Carries the lowest tray of a delivery robot, 15 kg, between two arch legs. Datum: centreline, wheel axis (y rearward), tray underside; mm.
- Legs: flat lugs, faces 384 apart, give or take 2, packed out at assembly. Each has two M6 threads at y -53.4 and -7.7, 16 below the tray.
- Tray, 372 x 400, lies on top: M4 screws from above at ±150/-135 and ±150/150.
- Clear panes stand against both sides, inner faces 380 apart: M4 screws from outside at y -120 and 160, 16 below.
- The battery's box, 242 x 146 overall, is lifted out through it. A loose lid, 257 x 161, centred, then fills the opening level with the top.
- A 10 mm tool must reach screws below at ±150/-112.
- The base's top is 27 below the tray.
- Food spills; 1,200 a year.

The battery's way out takes the middle, so what remains is a frame. I cut it from 2 mm DC01 and fold all four edges down: 26 mm at the sides, which just clears the base, and 15 mm at the ends. The corners stay open, so nothing is welded. Powder coating protects it from spills. The 6.2 mm holes for the lug screws are plugged for it: a coat of 0.08 mm on their walls would take 0.16 of their 0.2 mm play, and the screws might not go in. Their walls stay bare, but the screws' heads and the packing cover them.

The window is 259 x 163 mm, 1 mm clear round the lid. The strips beside it are still 60 mm wide.

The sides carry the lug screws in 6.2 mm holes. The tray's middle lies behind both screws, so that little play over a 46 mm pitch lets the rear edge sag by 0.9 mm. The sides would then clear the base by barely 0.1 mm, so the carrier must be held level while these screws are tightened. Clinched M4 nuts take the tray from above and the panes from outside. They are pressed in before the coating, which would narrow their holes too, and their threads are plugged for it. Two 12 mm holes let the tool through.

The top has six more 5.4 mm holes, and each side three more of 6.2 mm.

The part in build123d (millimetres):

```python
"""Bottom carrier. Battery and power board pass its window, and a straight driver lies in it to reach the carrier's own screws."""

import math
from build123d import *

SEAM = 0.5  # gap between two covers
M6_CLOSE = 6.2  # the holes that take lug screws are plugged for the powder coating
M4_CLINCH = 5.4
FRONT_COVER_WELLS = [(s * x, y) for s in (-1, 1) for x, y in ((110, -170), (150, -112))]
SERVICE = (248, 152)
KERB_T = 2
SERVICE_LID_T = 2
SERVICE_LID = tuple(v + 2 * (KERB_T + SEAM + SERVICE_LID_T) for v in SERVICE)
KEY_HOLE = 10
LEAN, ARCH_Y, ARCH_Z = 12, -42, 200
TRAY_Z = 270
TRAY_PITCH = 215
LEVELS = [TRAY_Z + k * TRAY_PITCH for k in range(4)]  # three trays and the lid
CARRIER_X, CARRIER_Y, CARRIER_T, CARRIER_SIDE, CARRIER_LIP, CARRIER_BOLT_DROP = 190, (-155, 174), 2, 26, 15, 16
LUG_PITCH = TRAY_PITCH * math.tan(math.radians(LEAN))
LUG_Y = [ARCH_Y + (z - CARRIER_BOLT_DROP - ARCH_Z) * math.tan(math.radians(LEAN)) for z in LEVELS]
TRAY_BOLTS = [(x, y) for x in (-150, 150) for y in (-135, 150)]
FRONT_LID_BOLTS = [(x, y) for x in (-150, 150) for y in (-135, -20)]
REAR_LID_BOLTS = [(x, y) for x in (-176, 176) for y in (40, 150)]
PANE_BOLT_Y = (-120, 160)


def strip(path, t, r):
    """The section of bent sheet, t thick about the middle line path, with inside radius r."""
    with BuildSketch() as section:
        with BuildLine():
            FilletPolyline(*path, radius=r + t / 2)
        trace(line_width=t)
    return section.sketch


def pan(half, span, side, lip, t):
    """An upturned pan of sheet with open corners, its top at z = 0; its sides and its end lips reach so far down."""
    (y0, y1), x = span, half - t / 2
    sides = strip([(-x, -side), (-x, -t / 2), (x, -t / 2), (x, -side)], t, t)
    lips = strip([(y0 + t / 2, -lip), (y0 + t / 2, -t / 2), (y1 - t / 2, -t / 2), (y1 - t / 2, -lip)], t, t)
    with BuildPart() as bent:
        extrude(Plane.XZ.offset(-(y0 + y1) / 2) * sides, (y1 - y0) / 2 - 3 * t, both=True)
        extrude(Plane.YZ * lips, half - 3 * t, both=True)
    return bent.part


def carrier(windows, size, r):
    """A steel pan between the legs. One row of close holes in its sides suits all levels of the leaning arch."""
    with BuildPart() as steel:
        add(pan(CARRIER_X, CARRIER_Y, CARRIER_SIDE, CARRIER_LIP, CARRIER_T))
        with BuildSketch():
            with Locations(*windows):
                RectangleRounded(*size, r)
            with Locations(*sorted({*TRAY_BOLTS, *FRONT_LID_BOLTS, *REAR_LID_BOLTS})):
                Circle(M4_CLINCH / 2)
        extrude(amount=-CARRIER_T, mode=Mode.SUBTRACT)
        with BuildSketch(Plane.YZ):
            with Locations(*((LUG_Y[0] + (k - 0.5) * LUG_PITCH, -CARRIER_BOLT_DROP) for k in range(len(LEVELS) + 1))):
                Circle(M6_CLOSE / 2)
            with Locations(*((y, -CARRIER_BOLT_DROP) for y in PANE_BOLT_Y)):
                Circle(M4_CLINCH / 2)
        extrude(amount=CARRIER_X, both=True, mode=Mode.SUBTRACT)
    return steel.part


with BuildPart() as steel:
    add(carrier([(0, 0)], [v + 2 for v in SERVICE_LID], 5))
    with Locations(*FRONT_COVER_WELLS[1::2]):  # the front cover's screws pass here
        Hole(KEY_HOLE / 2 + 1)

result = steel.part
```
